One end plate of a switch chassis, inside a sheet-steel box. Origin: the switch shaft; x toward the line end, z up; depth from the wall's inner face.

- M8 wall screws at (-450, -60), (-450, 39), (-185, -60), (-185, 39), (65, -80), (103, 102).
- Three insulating bases, on a 1.5 mm liner, rest at z = -69.5, centred at x = -404, -121 and 137, each on two M8 bolts 28 mm apart, 61.5 mm deep.
- A shield rests at z = 91, with an M4 screw at x = 169, 25.5 mm deep.
- A 12 mm post is welded in at the origin.
- A 25 mm square bar, at radius 64, swings between 28° and 62° above x. It ends 0.5 mm short of the wall. This plate stops it at both ends; it is then held with 250 N.

The box floor is at z = -103.5 and the cover at 126. The chassis is lowered in with this plate 2 mm inboard, then drawn to the wall. 500 a year.

One sheet can carry all of this if its supports are folded from it. I use 4 mm S355, laser cut and bent, then zinc plated.

Three ledges, 52 mm wide, fold inward under the bases. Their bolt holes are slots, 9 mm wide and 12 mm long, so the plate can go in 2 mm inboard and move out when the wall screws pull. Two feet reach the floor and carry the chassis meanwhile. A smaller tab takes the shield, and 4 mm gives its M4 thread over five turns. The 10.5 mm holes at the wall screws locate weld nuts.

The bar runs in a curved slot with 1.5 mm clearance inside and out. The slot's ends are flat, so the bar lands on its whole side: 250 N over 22 x 3.5 mm is 3.2 MPa.

Two large windows with 20 mm corners take out 0.7 kg where nothing is attached.

The model, in FreeCAD:

```python
"""Side plate. The shaft is at (226, 147); y is up, and z is the depth from the wall."""

import math

import FreeCAD as App
import Part
from FreeCAD import Vector

WIDTH = 590
SHEET = 1.5
INSIDE = WIDTH / 2 - SHEET
SADDLE_Z = 42
FLOOR = SADDLE_Z + SHEET
WALL_SCREWS = [(-224, 87), (-224, 186), (41, 87), (41, 186), (291, 67), (329, 249)]
AXIS_X = 226
AXIS_Z = 147
BLADE_SWING = 34
FRAME_T = 4
PIN = 12
FRAME_Y = INSIDE - FRAME_T
BAR = 25
BAR_CORNER = 1.5
BAR_R = 64
BAR_ANGLE = 28
BAR_SLACK = 1.5
SHELF_Z = 246
DECK_Z = 105
BASE_H = 26
LINER_T = 1.5
LEDGE_Z, LEDGE_Y, BOLT_XS = DECK_Z - BASE_H - LINER_T, 232, (-14, 14)
FUSE_L = 340
FUSE_BLADE_L = 57
JAW_X, HINGE_PAD_X = AXIS_X + 137, 105
LOAD_X = HINGE_PAD_X - FUSE_L + FUSE_BLADE_L
BASE_XS = (LOAD_X, HINGE_PAD_X, JAW_X)
SHIELD_Z = 238
SHIELD_SCREW = (395, 268)


def polar(r, angle):
    return Vector(r * math.cos(math.radians(angle)), r * math.sin(math.radians(angle)), 0)


def line(start, end):
    return Part.LineSegment(start, end).toShape()


def arc(start, middle, end):
    return Part.Arc(start, middle, end).toShape()


def face_of(edges):
    return Part.Face(Part.Wire(Part.sortEdges(edges)[0]))


def outline(*corners):
    """A closed outline; a third number rounds that corner."""
    points = [Vector(corner[0], corner[1], 0) for corner in corners]
    edges, ends = [], []
    for i, corner in enumerate(corners):
        at = points[i]
        start = end = at
        if len(corner) > 2 and corner[2]:
            r = corner[2]
            before = (points[i - 1] - at).normalize()
            after = (points[(i + 1) % len(points)] - at).normalize()
            half = before.getAngle(after) / 2
            start = at + before * (r / math.tan(half))
            end = at + after * (r / math.tan(half))
            middle = at + (before + after).normalize() * (r / math.sin(half) - r)
            edges.append(arc(start, middle, end))
        ends.append((start, end))
    for i in range(len(ends)):
        edges.append(line(ends[i - 1][1], ends[i][0]))
    return face_of(edges)


def holes(d, points):
    return [Part.makeCylinder(d / 2, FRAME_T, Vector(x, y, 0)) for x, y in points]


def bar_slot(start, end, spare):
    """The crossbar swings clear in it, and meets its flat ends."""
    inner, outer = BAR_R - BAR / 2 - BAR_SLACK, math.hypot(BAR_R + BAR / 2, BAR / 2) + BAR_SLACK
    edges, ends = [], []
    for r in (inner, outer):
        beyond = math.degrees(math.asin((BAR / 2 + spare) / r))
        first, last = polar(r, start - beyond), polar(r, end + beyond)
        edges.append(arc(first, polar(r, (start + end) / 2), last))
        ends.append((first, last))
    for at in (0, 1):
        edges.append(line(ends[0][at], ends[1][at]))
    slot = face_of(edges).extrude(Vector(0, 0, FRAME_T))
    upright = [e for e in slot.Edges if e.BoundBox.ZLength > FRAME_T / 2]
    return slot.makeFillet(BAR_CORNER, upright)


def bolt_slot(x, y, length, d):
    """A slot along y; the length is between the centres of its ends."""
    r, low, high = d / 2, y - length / 2, y + length / 2
    return face_of([
        line(Vector(x + r, low, 0), Vector(x + r, high, 0)),
        arc(Vector(x + r, high, 0), Vector(x, high + r, 0), Vector(x - r, high, 0)),
        line(Vector(x - r, high, 0), Vector(x - r, low, 0)),
        arc(Vector(x - r, low, 0), Vector(x, low - r, 0), Vector(x + r, low, 0)),
    ]).extrude(Vector(0, 0, FRAME_T))


def edge(x, y, heading):
    """A place on the edge of a flat sheet; its y points off the sheet."""
    return App.Placement(Vector(x, y, 0), App.Rotation(Vector(0, 0, 1), heading - 90))


def fold(place, width, t, r):
    """Bends the sheet up at an edge; gives the bend and the place where the leg begins."""
    centre = t + r
    section = Part.Face(Part.makePolygon([
        Vector(-width / 2, 0, 0), Vector(-width / 2, 0, t),
        Vector(width / 2, 0, t), Vector(width / 2, 0, 0), Vector(-width / 2, 0, 0)]))
    bend = section.revolve(Vector(0, 0, centre), Vector(1, 0, 0), 90)
    begin = App.Placement(Vector(0, centre, centre), App.Rotation(Vector(1, 0, 0), 90))
    return bend.transformed(place.toMatrix()), place * begin


def leg(place, width, length, t, corner=0, hole=0):
    """A flat leg beyond a bend, with round corners and an eye if asked."""
    flat = outline((-width / 2, 0), (width / 2, 0),
                   (width / 2, length, corner), (-width / 2, length, corner)).extrude(Vector(0, 0, t))
    if hole:
        flat = flat.cut(Part.makeCylinder(hole / 2, t, Vector(0, length - width / 2, 0)))
    return flat.transformed(place.toMatrix())


def tab(sheet, place, width, t, r):
    """A bend inside a sheet's outline, between two reliefs; gives the sheet and the place where the leg begins."""
    near, far, top = width / 2, width / 2 + t, 20 * t
    edges = [line(Vector(-near, 0, 0), Vector(near, 0, 0)),
             line(Vector(-far, top, 0), Vector(far, top, 0))]
    for side in (-1, 1):
        edges += [
            line(Vector(side * near, 0, 0), Vector(side * near, -t, 0)),
            arc(Vector(side * near, -t, 0), Vector(side * (near + t / 2), -1.5 * t, 0), Vector(side * far, -t, 0)),
            line(Vector(side * far, -t, 0), Vector(side * far, top, 0)),
        ]
    room = face_of(edges).extrude(Vector(0, 0, t))
    bend, begin = fold(place, width, t, r)
    return sheet.cut(room.transformed(place.toMatrix())).fuse(bend), begin


def side_plate():
    """The plate before its windows and the post's hole are cut. The ends of the curved slot stop the crossbar; the tabs fold inward.
    The ledges are slotted: the plate goes in 2 inboard and stands on its feet, the wall screws draw it out, and then the ledge bolts are tightened."""
    face = outline(
        (-245, 70, 6), (-130, 70), (-120, FLOOR, 6), (-90, FLOOR, 6), (-80, 70), (150, 70), (160, FLOOR, 6), (305, FLOOR, 6), (315, 70),
        (435, 70, 6), (435, SHIELD_Z, 6), (350, SHIELD_Z), (345, 262, 6),
        (310, 262, 6), (300, SHELF_Z), (-120, SHELF_Z, 6), (-120, 125, 15), (-165, 125, 15), (-165, 202, 6), (-245, 202, 6))
    sheet = face.extrude(Vector(0, 0, FRAME_T))
    sheet = sheet.cut(holes(10.5, WALL_SCREWS))
    sheet = sheet.cut(bar_slot(BAR_ANGLE, BAR_ANGLE + BLADE_SWING, 0.1).translated(Vector(AXIS_X, AXIS_Z, 0)))
    for x in BASE_XS:
        sheet, ledge = tab(sheet, edge(x, LEDGE_Z + FRAME_T, 270), 52, FRAME_T, FRAME_T)
        flat = leg(ledge, 52, FRAME_Y - FRAME_T - LEDGE_Y + 13, FRAME_T, corner=4)
        slots = [bolt_slot(bolt, FRAME_Y - FRAME_T - LEDGE_Y - 0.5, 3, 9).transformed(ledge.toMatrix())
                 for bolt in BOLT_XS]
        sheet = sheet.fuse(flat.cut(slots))
    sheet, shelf = tab(sheet, edge(SHIELD_SCREW[0], SHIELD_Z - 2 * FRAME_T, 90), 40, FRAME_T, FRAME_T)
    return sheet.fuse(leg(shelf, 40, FRAME_Y - FRAME_T - SHIELD_SCREW[1] + 20, FRAME_T, corner=4, hole=4))


plate = side_plate()
for x, length in ((-28, 90), (125, 120)):
    left, right, low, high = x - length / 2, x + length / 2, 165 - 110 / 2, 165 + 110 / 2
    window = outline((left, low, 20), (right, low, 20), (right, high, 20), (left, high, 20))
    plate = plate.cut(window.extrude(Vector(0, 0, FRAME_T)))
plate = plate.cut(holes(PIN, [(AXIS_X, AXIS_Z)]))

result = plate.removeSplitter()
Part.show(result)
```
